An arm-driven gait trainer stands on two parallel floor rails. This part ties the rails together, low down, under the footplates that swing above it.

- The rails' inner faces are upright, parallel and 650.6 mm apart. Each rail runs from 20 to 70.8 mm above the floor.
- Two are used per machine, centred 120 mm ahead of and 32 mm behind the posts that stand on the rails.
- Nothing may stand higher than 60 mm above the floor, where the footplates pass, or lower than 20 mm.
- A 120 kg user who misses the footplate may tread on the middle of one: 1,200 N downward.
- Indoor use, wiped down often.
- 300 a year.

The part is a plain beam in a low space, so I use a stock box tube laid flat: 31.75 mm wide, 19.05 mm high, 2.1 mm wall. It is sawn square to 650.6 mm to fit between the rails and is welded to both.

Treated as free at its ends, it carries 1,200 × 650.6 / 4 = 195 N m when someone treads on the middle. The section there has about 960 mm³, which gives 203 MPa. S355 leaves a fair margin, and the welded ends lower the figure further.

Welding shuts the tube at both ends, so the hot air needs a way out. One 3 mm vent in the underside does that, where water from cleaning can't stand in it.

CAD program (CadQuery, mm):

```python
"""Cross tube."""

import cadquery as cq

TUBE_R = 4  # corner of the box tubes
VENT_D = 3  # in each tube that is welded shut
POST_X = 338
TUBE_W = 25.4
TUBE_WALL = 2.1
RAIL_INSIDE = POST_X - TUBE_W / 2
CROSS_W = 31.75
CROSS_H = 19.05

tube = (
    cq.Workplane("XY")
    .box(2 * RAIL_INSIDE, CROSS_W, CROSS_H)
    .edges("|X")
    .fillet(TUBE_R)
    .faces("<X or >X")
    .shell(-TUBE_WALL)
)

vent = cq.Workplane("XY", origin=(0, 0, -CROSS_H / 2)).circle(VENT_D / 2).extrude(2 * TUBE_WALL)

result = tube.cut(vent)
```
